We need at least 13 kg of dead weight as low as possible under a mobile hospital machine, to help it resist tipping. It hangs under a flat 12 mm steel chassis plate, which has four 9 mm holes at (±130, ±150) mm. Take the middle of that pattern, on the chassis's underside, as datum, with y to the rear.

Two M6 screw ends reach the underside at (±100, +5) and may stand slightly proud.

Room: x within ±195; y from −280 to +194, where the rear castors' forks turn. Brake pedals sweep past 20 mm below the chassis, so stay above them.

It's never seen, but it gets wet when floors are mopped, and fitters handle it. 40 a year.

Steel plate gives the weight cheaply and takes threads directly, so no nuts hang below. At 15 mm thickness it clears the brake pedals by 5 mm. 340 × 380 mm then comes to 15 kg: 128,000 mm² × 15 mm × 7.85 g/cm³. The rear edge at +190 stays short of the turning forks.

The outline is laser cut with 20 mm corners. Four M8 threads go right through at (±130, ±150), for screws from above. They share about 150 N, which is nothing for M8, and keep the plate tight against the chassis.

Two 16 mm holes at (±100, +5) give the M6 screw ends room, so the plate lies flat even if they stand proud. All edges and holes have a 0.5 mm chamfer on both faces: it takes off the sharp laser edge for the fitter's hands and lets the powder coat cover it. The threads are masked.

CAD program (FreeCAD, mm):

```python
"""Counterweight, drawn from the middle of its underside. Its top, at z = 15, lies against the chassis, where the brief has its datum."""

import FreeCAD as App
import Part
from FreeCAD import Vector

PLATE_EDGE = 0.5  # the chamfer round chassis and counterweight
WEIGHT, WEIGHT_Y, WEIGHT_BOLT = (340, 380, 15), 25, (130, 150)  # for the stability that IEC 60601-1 asks; WEIGHT_Y and BATTERY_Y count from the machine's own origin
WEIGHT_RELIEF_D = 16  # room for the ends of the two M6 screws, which are among BRIDGE_BOLTS
BATTERY_Y = 130
BRIDGE_BOLTS = [(x, y) for x in (-100, 100) for y in (-100, 100)]
UP, DOWN = Vector(0, 0, 1), Vector(0, 0, -1)


def four(x, y):
    return [(x, y), (-x, y), (-x, -y), (x, -y)]


def moved(points, x=0, y=0):
    return [(px + x, py + y) for px, py in points]


def on(points, z):
    return [Vector(x, y, z) for x, y in points]


def drilled(shape, places, d, depth):
    return shape.cut([Part.makeCylinder(d / 2, depth, p, DOWN) for p in places])


def eased(shape, places, d, size, inward):
    """A lead-in at the mouth of each hole."""
    return shape.cut([Part.makeCone(d / 2 + size, d / 2, size, p, inward) for p in places])


WEIGHT_BOLTS, WEIGHT_RELIEFS = four(*WEIGHT_BOLT), moved(BRIDGE_BOLTS[::2], y=BATTERY_Y - WEIGHT_Y)

w, d, t = WEIGHT
weight = Part.makeBox(w, d, t, Vector(-w / 2, -d / 2, 0))
weight = weight.makeFillet(20, [e for e in weight.Edges if e.BoundBox.ZLength > t / 2])
weight = weight.makeChamfer(PLATE_EDGE, [e for e in weight.Edges if e.BoundBox.ZLength < t / 2])
for holes, bore in ((WEIGHT_RELIEFS, WEIGHT_RELIEF_D), (WEIGHT_BOLTS, 8)):
    weight = drilled(weight, on(holes, t), bore, t)
    weight = eased(weight, on(holes, t), bore, PLATE_EDGE, DOWN)
    weight = eased(weight, on(holes, 0), bore, PLATE_EDGE, UP)

result = weight
Part.show(result)
```
